Between a drone's hub hinge and its motor box runs this straight arm, with 82 N of lift acting 435 mm from its inner end. It sits in clamped seats of 25.1 mm bore, 37 mm deep at the hub and 35 mm at the motor, whose floors are 376 mm apart; in each seat, two short M3 screws enter horizontally from opposite sides, 16 mm from the floor, to fix its angle. Power leads are drawn through it with their 15.6 × 8.2 mm plugs on, the drone works in sun and spray, and 1,500 are needed a year.

The highest bending is where the tube leaves the hub's seat: 82 N × 0.398 m = 32.6 N m. A drawn 6061-T6 tube of 25 × 1.2 mm has a section modulus of 510 mm³, so it sees 64 MPa, about a quarter of its yield. The rest of the margin is there for stiffness and knocks. Its 22.6 mm bore passes the power plug, about 17.6 mm across its corners.

Stock tube needs only sawing to 376 mm, drilling and deburring, inside and out, so that no edge cuts the leads or jams in the seats. One 3.1 mm hole goes straight through, 16 mm from each end. It is close on an M3 screw, so the motor can't lean about the arm. The holes run level, so under lift they lie on the neutral axis and inside the seats, where they hardly weaken the tube. A jig drills both ends in line, which keeps the rotor upright. It is anodised against the spray.

The model, in CadQuery:

```python
"""Arm tube."""

import cadquery as cq

CLOSE_M3 = 3.1
BOLT_BACK = 16  # the screws that pin the tube, from each end
ARM_D, ARM_WALL, ARM_L = 25, 1.2, 376

ARM_HOLES = (BOLT_BACK, ARM_L - BOLT_BACK)

tube = (
    cq.Workplane("YZ")
    .circle(ARM_D / 2)
    .circle(ARM_D / 2 - ARM_WALL)
    .extrude(ARM_L)
)
cross_holes = (
    cq.Workplane("XZ")
    .pushPoints([(x, 0) for x in ARM_HOLES])
    .circle(CLOSE_M3 / 2)
    .extrude(ARM_D, both=True)
)

result = tube.cut(cross_holes)
```
